Side cover for a hospital robot, white and washable, 300 a year with little money for tools. From the floor under the wheel axle (y forward, z up) its outer face stands 300 mm out; the front cover begins at y 339, the nose and the open scanner slot above it take everything ahead of y 262 below z 229, the top covers begin at z 984, and the rear shell, 288 out at y 0 and narrowing rearward by 1.2° a side, reaches forward to y 45 and is to be overlapped. A light ring 396 across and 5 thick must lie flush about y 0, z 305, with its lead at (165, 260), under a removable disc 366 across; behind that disc, a hand must reach a lock at (92, 375), and there are an M4 standoff at (115, 325) and a 5 mm stud at (-138, 345). Four hooks bonded inside the cover, two of them at its top, hang it on studs of the frame.

A shallow panel in small numbers suits vacuum forming: 3 mm ABS over a one-sided tool, then routed and drilled. Only its rear edge turns in, by 9.5 mm, so the sheet thins little.

The outline is an upright panel from y 30 to 337, joined to a disc 550 across round the light ring, and cut off level 50 above the floor. Disc and panel both lap over the rear shell and hide its front edge. Seams to the front cover, the top covers and the nose's upright edge are 2 mm. Over the rear shell, the turned-in edge stands 2 mm clear at the panel and 8 at the back of the disc, where the shell is narrower. The corner under z 229 is cut away for the nose and the slot; its level edge lies flush with the slot's top and needs no seam.

The ring sits in a recess 5 deep, 2 mm wider than the ring. Its wall slopes at 40° to the face, so the sheet draws into it and releases. The rear edge is rounded to 10.

Everything else hides behind the removable disc: an 80 mm hand hole in front of the lock, 5.5 for the screw into the standoff, 6.5 over the stud and 8 for the lead.

The model, in build123d:

```python
"""Left flank."""

import functools
import math
from build123d import *

WALL = 3
SEAM = 2
HALF = 300
SKIRT_Z = 50
SLOT_TOP = 229
WAIST_Z = 984
SHELL_TOP = WAIST_Z - SEAM
FRONT_EDGE = 339
FLANK_EDGE = 30
FASCIA_EDGE = 262
RING_Z = 305
SURROUND_D = 550
RING_D = 396
RING_T = 5
FLANK_ROUND = 10
RING_LEAD = (165, 260)
RING_LEAD_D = 8
HAND_HOLE = 80
EAR_AT = (92, 375)
FLANK_SCREW = (115, 325)
FLANK_TIE = (-138, 345)
COVER_HOLE = 5.5
STUD_D = 5
RIGHT = (1, 0, 0)


def tan(degrees):
    return math.tan(math.radians(degrees))


def region(x=(-400, 400), y=(-600, 600), z=(0, 1500)):
    """The room between these limits, to trim a cover by."""
    return Solid.make_box(x[1] - x[0], y[1] - y[0], z[1] - z[0], Plane((x[0], y[0], z[0])))


@functools.cache
def flank_body(inset):
    with BuildPart(mode=Mode.PRIVATE) as body:
        with BuildSketch(Plane.YZ.offset(HALF - 12)) as outline:
            with Locations((FLANK_EDGE + inset, inset)):
                Rectangle(FRONT_EDGE - 2 * inset, WAIST_Z + 30 - 2 * inset, align=Align.MIN)
            with Locations((0, RING_Z)):
                Circle(SURROUND_D / 2 - inset)
            fillet(outline.vertices().filter_by_position(Axis.X, FLANK_EDGE - 1, FLANK_EDGE + 5).filter_by_position(Axis.Y, RING_Z, 700), 14 + inset)
        extrude(amount=12 - inset)
        fillet(body.faces().sort_by(Axis.X)[-1].edges(), FLANK_ROUND - inset)
        floor = RING_D / 2 + 1 + inset * tan(20)  # recess for the light ring
        add(Solid.make_cone(floor, floor + 10 / tan(40), 10, Plane((HALF - RING_T - inset, 0, RING_Z), z_dir=RIGHT)), mode=Mode.SUBTRACT)
    return body.part


FASCIA_NOTCH = (FASCIA_EDGE - SEAM, SLOT_TOP, 4)  # y, z and radius of the corner that the fascia takes from each flank
FLANK_HOLES = [(RING_LEAD, RING_LEAD_D), (FLANK_SCREW, COVER_HOLE), (FLANK_TIE, STUD_D + 1.5)]


@functools.cache
def make_right_flank():
    with BuildPart() as shell:
        add(flank_body(0))
        add(flank_body(WALL), mode=Mode.SUBTRACT)
        add(region(x=(HALF - FLANK_ROUND + 0.5, 400), y=(-600, FRONT_EDGE - SEAM), z=(SKIRT_Z, SHELL_TOP)), mode=Mode.INTERSECT)
        with BuildSketch(Plane.YZ):
            with Locations(FASCIA_NOTCH[:2]):
                RectangleRounded(200, 300, FASCIA_NOTCH[2], align=(Align.MIN, Align.MAX))
            for place, d in (*FLANK_HOLES, (EAR_AT, HAND_HOLE)):
                with Locations(place):
                    Circle(d / 2)
        extrude(amount=400, mode=Mode.SUBTRACT)
    return shell.part


with BuildPart() as shell:
    add(mirror(make_right_flank(), Plane.YZ, mode=Mode.PRIVATE))

result = shell.part
```
